- Front and floor of the housing over the rear of an open bath at up to 80 °C; keeps steam from the shaker drive inside
- Datum: foot of the front face, on the centre line, at deck level; x right, y back, z up, mm
- Side plates: inner faces at x ±122
- Rear cover: inner face at y 97, M4 screws at x ±50, z 10.5; its top face lies at z 110.5 and reaches forward to y 15, where it turns down to z 96.5
- Drive bracket: M4 screws at x 60 and 78, y 20 and 64. It carries a 2.3 kg motor and 30 N of shaking along y at z 52
- Drive arm: 3 thick, 18 wide, between x 105 and 108; moves 20.8 along y about y 49
- Acetal shutter over the arm's slot: 2 thick, 66.6 long, between x 102.5 and 114.5; slides on the floor with the arm and sweeps y 5.3 to 92.7
- M8 sensors at (−92, 14), (−36, 16), (12, 32)
- Earth stud at (−70, 14)
- Cables rise at x −105 and −87, y 87
- Seen by the user, wiped with ethanol
- Yearly need: 300

Steam, ethanol and a visible front call for polished 304. At 1.5 mm it also carries the motor. One laser-cut sheet forms the top lip, the front wall and the floor, so no seam faces the bath along the front edge. The 112 mm wall stiffens the floor, which spans between the side plates.

Flanges 16 mm high turn up at the sides for spot welds. One of 18 mm at the rear takes self-clinching nuts for the cover. It starts at x −70, which leaves the cable corner free for a notch 36 mm wide.

The arm's slot is 41.8 mm long: 18 of arm, 20.8 of travel and 1.5 of clearance at each end. It is 5 mm wide, 1 mm clear of each face of the arm. The shutter keeps steam out of it: at either end of the stroke it still laps the slot by 2 mm. Sensor holes are 8.3 mm for M8 threads. Bracket screws come from below through 4.5 mm holes.

The part in CadQuery (millimetres):

```python
"""Hood body."""

import cadquery as cq

T = 1
HEAVY = 1.5
PLATE = 3
CLEAR, CLINCH = 4.5, 5.4  # holes for an M4 screw and for its self-clinching nut
HEIGHT = 450
DECK_Z = 338
GROMMETS = [(-105, 389), (-87, 389)]
HOOD_W = 248
HOOD_D = 98
HOOD_H = HEIGHT - DECK_Z
HOOD_SEAM = 24
HOOD_X = HOOD_W / 2 - 1
COVER_SCREWS, COVER_SCREW_H = (-50, 50), 10.5
PROBE, FLOAT, BULB, HOOD_EARTH = (-92, 14), (-36, 16), (12, 32), (-70, 14)
THROW = 10.4
LINK_T = 5
LINK_X = 77
MOTOR_Y = 49
COLLAR = 3
HEAD_W = 20
HEAD_X = LINK_X + LINK_T + COLLAR
ARM_X = HEAD_X + HEAD_W
ARM_Y = MOTOR_Y + THROW
LEG_W = 18
ARM_SLOT = LEG_W + 2 * THROW + 3
BRACKET_SCREWS = [(x, y) for x in (60, 78) for y in (20, 64)]
UP = (0, 0, 1)


def fold(plane, points, t, start, end):
    """Makes a bent strip: one face follows the points, which turn left, the metal lies to their left, the bends are one thickness inside."""
    near = [cq.Vector(*point) for point in points]
    lefts = [cq.Vector(UP).cross(b - a).normalized() for a, b in zip(near, near[1:])]
    corners = zip(near, lefts[:1] + lefts, lefts + lefts[-1:])
    far = [point + (before + after) * (t / (1 + before.dot(after))) for point, before, after in corners]
    strip = cq.Sketch().polygon([p.toTuple() for p in near + far[::-1] + near[:1]])
    for outside, inside in zip(near[1:-1], far[1:-1]):
        strip = strip.reset().vertices(cq.selectors.NearestToPointSelector(inside.toTuple())).fillet(t)
        strip = strip.reset().vertices(cq.selectors.NearestToPointSelector(outside.toTuple())).fillet(2 * t)
    return cq.Workplane(plane).workplane(offset=start).placeSketch(strip.reset()).extrude(end - start)


def bore(plane, points, d, depth=PLATE):
    """Makes the cutters for round holes to that depth on both sides of the plane."""
    return plane.pushPoints(points).circle(d / 2).extrude(depth, both=True)


x, bend, rear = HOOD_X - T, 2 * HEAVY, HOOD_D - T
body = (
    fold("YZ", [(HOOD_SEAM, HOOD_H), (0, HOOD_H), (0, bend)], HEAVY, -HOOD_W / 2, HOOD_W / 2)
    .union(fold("YZ", [(0, 2 * bend), (0, 0), (rear - bend, 0)], HEAVY, bend - x, x - bend))
    .union(fold("XZ", [(-x, 16), (-x, 0), (x, 0), (x, 16)], HEAVY, bend - rear, -2 * bend))
    .union(fold("YZ", [(rear - 2 * bend, 0), (rear, 0), (rear, 18)], HEAVY, -70, x - 2 * bend))
)

# passages for the cables and the drive arm
cables = (
    cq.Workplane("XY", origin=((GROMMETS[0][0] + GROMMETS[1][0]) / 2, rear - bend, 0))
    .rect(36, 32)
    .extrude(HEAVY)
    .edges("|Z")
    .fillet(3)
)
arm = (
    cq.Workplane("XY", origin=(ARM_X + PLATE / 2, ARM_Y - THROW, 0))
    .rect(PLATE + 2, ARM_SLOT)
    .extrude(HEAVY)
    .edges("|Z")
    .fillet(1)
)

floor = cq.Workplane("XY")
back = cq.Workplane("XZ", origin=(0, rear, 0))
result = (
    body.cut(cables)
    .cut(arm)
    .cut(bore(floor, BRACKET_SCREWS, CLEAR))
    .cut(bore(floor, [PROBE, FLOAT, BULB], 8.3))
    .cut(bore(floor, [HOOD_EARTH], 4))
    .cut(bore(back, [(x, COVER_SCREW_H) for x in COVER_SCREWS], CLINCH))
)
```
